In a toy-car gearbox the motor lies at right angles to the spindles. This gear turns the drive through that corner and passes it on.

Datum: where the motor's axis crosses a fixed 2 mm steel pin; up is along the pin. The motor pinion is acetal, 9 teeth, module 0.5, 20 degrees, profile shift +0.3, and lies 4.6 to 10 mm from the pin. Reduce by 3:1 there. Then drive a 36-tooth acetal wheel at 4:1: module 0.5, shift -0.3, its teeth 0.15 mm thinner for backlash and its roots 0.1 mm deeper, on a parallel spindle 11.15 mm away, from 0.8 mm below to 1 mm above the datum.

A fixed boss supports the gear 5.1 mm below the datum; another gear's hub sits 1.75 mm above. A turning shaft passes 8.4 mm from the pin. Torque is 0.007 N m at stall, speed about 3,000 rpm, greased. 80,000 a year.

Two ratios on one pin mean one moulding with two sets of teeth: 27 on the face of a disc for the motor, and a 9-tooth pinion above them. Both neighbours are acetal, which wears against itself at speed, so this gear is nylon. The load is small: 0.007 N m at 7.2 mm is 1 N on the crown teeth, and at 2.25 mm it is 3 N on the pinion's.

The crown teeth lie between 6.65 and 7.75 mm from the pin, under the motor pinion. Their flanks follow the rack that the pinion rolls on at each radius. The disc ends at 7.95 mm, short of the passing shaft.

The pinion rises to 1.6 mm, past the full face of the 36-tooth wheel and 0.15 mm short of the hub above. A small hub, 4.4 mm across, runs on the boss, so little surface rubs. The bore is 2.15 mm, loose on the pin. Three gates sit in hollows in the disc's back, where their nibs touch nothing.

The model, in CadQuery:

```python
"""Crown gear."""

from math import acos, cos, pi, radians, sin, tan
import cadquery as cq

LEAD_IN = 0.3
ROOT_R = 0.4                    # inside corners of the mouldings
GEAR_PLAY = 0.15
PIN_D = 2
MODULE = 0.5
PRESSURE_ANGLE = 20
BACKLASH = 0.15
MOTOR_TEETH, CROWN_TEETH = 9, 27
FIRST_TEETH = 9
SHIFT = 0.3
CLOSING = 0.1                                           # the spindles stand this much closer, since load opens the bearings' play
CROWN_RATIO = CROWN_TEETH / MOTOR_TEETH
CROWN_FACE = (6.65, 7.75)                               # inner and outer radius of its teeth
CROWN_Z = (-5.05, -4.45, -3.15, 1.6)                    # hub, disc, pinion, top: from the motor's axis
SMALL_HUB_D = 4.4
GATES, GATE_R, DIMPLE_D, DIMPLE_DEPTH = 3, 3.7, 2, 0.4  # a gear's gates lie sunk in its web, off the running faces


def polar(r, angle):
    return r * cos(angle), r * sin(angle)


def half_tooth(module, teeth, shift, r):
    """Half the angle that an involute tooth takes up at radius r."""
    alpha = radians(PRESSURE_ANGLE)
    there = acos(min(1, module * teeth / 2 * cos(alpha) / r))
    return (pi / 2 + 2 * shift * tan(alpha)) / teeth + tan(alpha) - alpha - tan(there) + there


def gear(module, teeth, shift, z, backlash=0, deeper=CLOSING):
    """Involute outline with a tooth on +x and round roots; its teeth are thinner by its share of the backlash."""
    pitch_r = module * teeth / 2
    tip, root = pitch_r + module * (1 + shift), pitch_r - module * (1.25 - shift) - deeper
    foot = max(pitch_r * cos(radians(PRESSURE_ANGLE)), root + module / 4)
    flank = [(r, half_tooth(module, teeth, shift, r) - backlash / 2 / pitch_r) for r in (foot, (foot + tip) / 2, tip)]
    step = 2 * pi / teeth
    outline = cq.Workplane("XY", origin=(0, 0, z)).moveTo(*polar(foot, -flank[0][1]))
    for k in range(teeth):
        rising = [polar(r, k * step - a) for r, a in flank]
        falling = [polar(r, k * step + a) for r, a in flank[::-1]]
        outline = (
            outline.threePointArc(rising[1], rising[2])
            .lineTo(*falling[0])
            .threePointArc(falling[1], falling[2])
            .threePointArc(polar(root, (k + 0.5) * step), polar(foot, (k + 1) * step - flank[0][1]))
        )
    return outline.close()


def gate_dimples(z):
    """The hollows in the back of a wheel, at level z, in which the nibs of its gates stand."""
    dimple = cq.Solid.makeCone(DIMPLE_D / 2, DIMPLE_D / 2 - DIMPLE_DEPTH, DIMPLE_DEPTH)
    return (
        cq.Workplane("XY")
        .polarArray(GATE_R, 0, 360, GATES)
        .eachpoint(lambda loc: dimple.moved(loc))
        .translate((0, 0, z))
    )


def crown_tooth(r):
    """Section of a crown tooth at radius r: the rack tooth that the motor pinion rolls on there."""
    rolling = r / CROWN_RATIO
    slope = tan(acos(MODULE * MOTOR_TEETH / 2 * cos(radians(PRESSURE_ANGLE)) / rolling))
    half = rolling * (pi / MOTOR_TEETH - half_tooth(MODULE, MOTOR_TEETH, SHIFT, rolling)) - BACKLASH / 2
    land = MODULE / 5
    tip = min(-MODULE * (MOTOR_TEETH / 2 - 1 + SHIFT), -rolling + (half - land) / slope)
    width = lambda z: half - (z + rolling) * slope
    return cq.Wire.makePolygon(
        [
            cq.Vector(r, -width(CROWN_Z[2]), CROWN_Z[2]),
            cq.Vector(r, width(CROWN_Z[2]), CROWN_Z[2]),
            cq.Vector(r, width(tip), tip),
            cq.Vector(r, -width(tip), tip),
        ],
        close=True,
    )


hub, disc, face, top = CROWN_Z
tooth = cq.Solid.makeLoft([crown_tooth(r) for r in CROWN_FACE], True)
teeth = cq.Workplane("XY").polarArray(0, 0, 360, CROWN_TEETH).eachpoint(lambda loc: tooth.moved(loc))

crown = (
    cq.Workplane("XY", origin=(0, 0, hub))
    .circle(SMALL_HUB_D / 2)
    .extrude(disc - hub)
    .faces(">Z")
    .workplane()
    .circle(CROWN_FACE[1] + 0.2)
    .extrude(face - disc)
    .edges(cq.selectors.RadiusNthSelector(0))
    .edges(">Z")
    .fillet(ROOT_R)
)
crown = crown.union(teeth).union(gear(MODULE, FIRST_TEETH, SHIFT, face).extrude(top - face))
crown = crown.faces("<Z").workplane(origin=(0, 0, hub)).hole(PIN_D + GEAR_PLAY)
crown = crown.faces("<Z").edges(cq.selectors.RadiusNthSelector(0)).chamfer(LEAD_IN)

result = crown.cut(gate_dimples(disc))
```
